A racing quadcopter's camera hangs between two upright side pieces at the nose, which also shield its lens. Design the side piece. Datum: the camera's pivot, which is an M2 screw through this piece.

- It stands between two horizontal plates, each 1.5 mm thick, whose inner faces are 7.5 mm above and below the pivot. Standoffs hold them apart.
- Each plate has a round-ended slot for it, 7.25 x 1.6 mm, centred 1.5 mm behind the pivot. The plates' front edges are 5.9 mm ahead.
- A standoff begins 8.5 mm behind the pivot.
- The lens is 8 mm across and its front is 8.5 mm ahead of the pivot. It tilts up to 40 degrees and must stay behind this piece's front edge at every angle.
- The piece may not rattle, and a head-on knock must reach the plates.
- Outdoor use, dry. 20,000 a year.

As it tilts, the lens's rim reaches √(8.5² + 4²) = 9.4 mm ahead of the pivot. The front edge is therefore an arc that stands 9.7 mm ahead at its middle.

The piece is routed from 1.5 mm phenolic laminate, which fits the 1.6 mm slots. A tab 6.2 mm long goes into each plate, and its four corners bear on the slot's round ends. The shoulders beside the tabs are 15.08 mm apart, 0.08 more than the plates' spacing, so tightening the plates pinches the piece and stops rattle.

At the front, a horn rises before each plate's edge with a gap of about 0.06 mm. A hard knock closes that gap and goes into the plate, not only into the tabs. The cutter runs 0.8 mm radius reliefs into the inside corners, so that the plates seat flat on the shoulders. Two 4 mm holes lie ahead of the pivot, and the rear edge is waisted.

CAD program (build123d, mm):

```python
"""Cheek. Drawn flat: x runs towards the tail from the craft's middle, so the camera's pivot is at x = -35.5; y runs up from the pivot."""

from build123d import *

M2_CLEAR = 2.2
PLATE_T = 1.5
STANDOFF_L = 15
SLOT_W = 1.6
PIVOT_X = -35.5
TAB_X, TAB_L = -34, 6.2
CHEEK_PINCH = 0.08  # a cheek's shoulders stand this much higher than the standoffs, so that the plates clamp it
CHEEK_NOSE, CHEEK_HORN, CHEEK_TAIL, CHEEK_WAIST = -45.2, -41.5, -28.8, -30.2
CHEEK_HOLE_X, CHEEK_HOLE_RISE, CHEEK_HOLE_D = -39.8, 3.3, 4

inner, outer = (STANDOFF_L + CHEEK_PINCH) / 2, STANDOFF_L / 2 + PLATE_T
horn_tip = CHEEK_HORN - 1.4
with BuildPart() as cheek:
    with BuildSketch() as shape:
        with BuildLine():
            ThreePointArc((horn_tip, -outer), (CHEEK_NOSE, 0), (horn_tip, outer))
            ThreePointArc((CHEEK_TAIL, -inner), (CHEEK_WAIST, 0), (CHEEK_TAIL, inner))
            for s in (1, -1):
                Polyline((horn_tip, s * outer), (CHEEK_HORN, s * outer), (CHEEK_HORN, s * inner), (TAB_X - TAB_L / 2, s * inner), (TAB_X - TAB_L / 2, s * outer),
                         (TAB_X + TAB_L / 2, s * outer), (TAB_X + TAB_L / 2, s * inner), (CHEEK_TAIL, s * inner))
        make_face()
        fillet([v for v in shape.vertices() if abs(v.X - horn_tip) < 0.01], 0.8)
        relief = SLOT_W / 2  # the cutter runs into each inside corner, so that the plates seat flat
        with Locations(*[(x + way * relief * 0.7, s * (inner + relief * 0.7)) for x, way in ((CHEEK_HORN, 1), (TAB_X - TAB_L / 2, -1), (TAB_X + TAB_L / 2, 1)) for s in (1, -1)]):
            Circle(relief, mode=Mode.SUBTRACT)
    extrude(amount=PLATE_T)
    with Locations((CHEEK_HOLE_X, CHEEK_HOLE_RISE), (CHEEK_HOLE_X, -CHEEK_HOLE_RISE)):
        Hole(CHEEK_HOLE_D / 2)
    with Locations((PIVOT_X, 0)):
        Hole(M2_CLEAR / 2)

result = cheek.part
```
